Behind the front dome of an underwater vehicle, in dry air, a 45 g camera tilts 45° up and down, and this part carries it together with the servo that tilts it (x ahead, y left, z up from the point where the pan and tilt axes cross). The camera's flat back lies at x = 14.5 with M2 threads at z = ±10; the servo's 22.8 × 12.2 body lies along y, from z = −6.1 to 16.7, and its ears rest at y = 19 with M2 holes at z = −8.6 and 19.2, while its horn drives a yoke at y = 34. On the other side an M3 pivot screw on the tilt axis ends its shoulder at y = −31.5, the servo can stall at 0.18 N m, and 40 are needed a year.

Three faces are needed, one for the camera, one for the servo and one for the pivot, and a single bent U gives all three. I cut it from 1.5 mm 5052 aluminium, which bends without cracking at a 1.5 mm inside radius.

The front plate is 50.5 mm wide and 38 mm high, with two 2.4 mm holes for the camera. The legs run back 24.5 mm, past the tilt axis. The servo's leg has a window of 23.3 × 12.7 mm, 0.25 mm loose all round, so the servo goes in from outside and its ears lie flat. At stall, its two screws, 27.8 mm apart, see 0.18 / 0.0278 = 6.5 N each.

The other leg has a 3.1 mm hole for the pivot screw, and its upper rear corner is cut off at 11 mm. The servo lies close to the tilt axis, so it adds little to the load that it turns.

The model, in FreeCAD:

```python
"""Front cradle."""

import FreeCAD as App
import Part
from FreeCAD import Vector

AHEAD = Vector(-1, 0, 0)  # in the vehicle's axes, whose x runs aft; in the cradle's own axes this points to the rear

SHEET, BEND_R = 1.5, 1.5
SERVO_X0 = -16.7
SERVO_X1 = 6.1
SERVO_W = 12.2
EAR_Z = -15
EAR_X = (-19.2, 8.6)
HEAD_HALF = 34
CRADLE_FACE, CRADLE_BACK, CRADLE_Z0, CRADLE_Z1, CAMERA_SCREW_Z, PIVOT_GAP = 14.5, -10, -14, 24, (-10, 10), 2.5
CRADLE_CORNER = 11  # off the pivot leg; only the rear camera's cradle, cut by the same rule, needs it to swing clear


def box(x0, x1, y0, y1, z0, z1):
    return Part.makeBox(x1 - x0, y1 - y0, z1 - z0, Vector(x0, y0, z0))


def rounded(block, r):
    """Rounds the two upright edges at the block's high x."""
    x1 = block.BoundBox.XMax
    edges = [e for e in block.Edges if all(abs(v.X - x1) < 1e-4 for v in e.Vertexes) and e.BoundBox.YLength < 1e-4]
    return block.makeFillet(r, edges)


def drill(at, along, d, depth, lead=2):
    return Part.makeCylinder(d / 2, lead + depth, at - along * lead, along)


# Bent U: the back at CRADLE_FACE, the pivot leg at y0 and the servo leg at y1
y0, y1 = PIVOT_GAP - HEAD_HALF, HEAD_HALF + EAR_Z
outside = rounded(box(CRADLE_BACK, CRADLE_FACE, y0, y1, CRADLE_Z0, CRADLE_Z1), BEND_R + SHEET)
inside = rounded(box(CRADLE_BACK - 1, CRADLE_FACE - SHEET, y0 + SHEET, y1 - SHEET, CRADLE_Z0 - 1, CRADLE_Z1 + 1), BEND_R)
cradle = outside.cut(inside)

corner = Vector(CRADLE_BACK, y0 + SHEET / 2, CRADLE_Z1)
cradle = cradle.makeChamfer(CRADLE_CORNER, [e for e in cradle.Edges if (e.CenterOfMass - corner).Length < 1e-3])

# The tilt servo lies with its length along -z
servo_cut = box(-SERVO_W / 2 - 0.25, SERVO_W / 2 + 0.25, y1 - SHEET - 1, y1 + 1, -SERVO_X1 - 0.25, -SERVO_X0 + 0.25)

ear_holes = [drill(Vector(0, y1, -x), Vector(0, -1, 0), 2.2, 2) for x in EAR_X]
pivot_hole = drill(Vector(0, y0, 0), Vector(0, 1, 0), 3.1, 2)
camera_holes = [drill(Vector(CRADLE_FACE, 0, z), AHEAD, 2.4, 2) for z in CAMERA_SCREW_Z]

result = cradle.cut([servo_cut, *ear_holes, pivot_hole, *camera_holes])
Part.show(result)
```
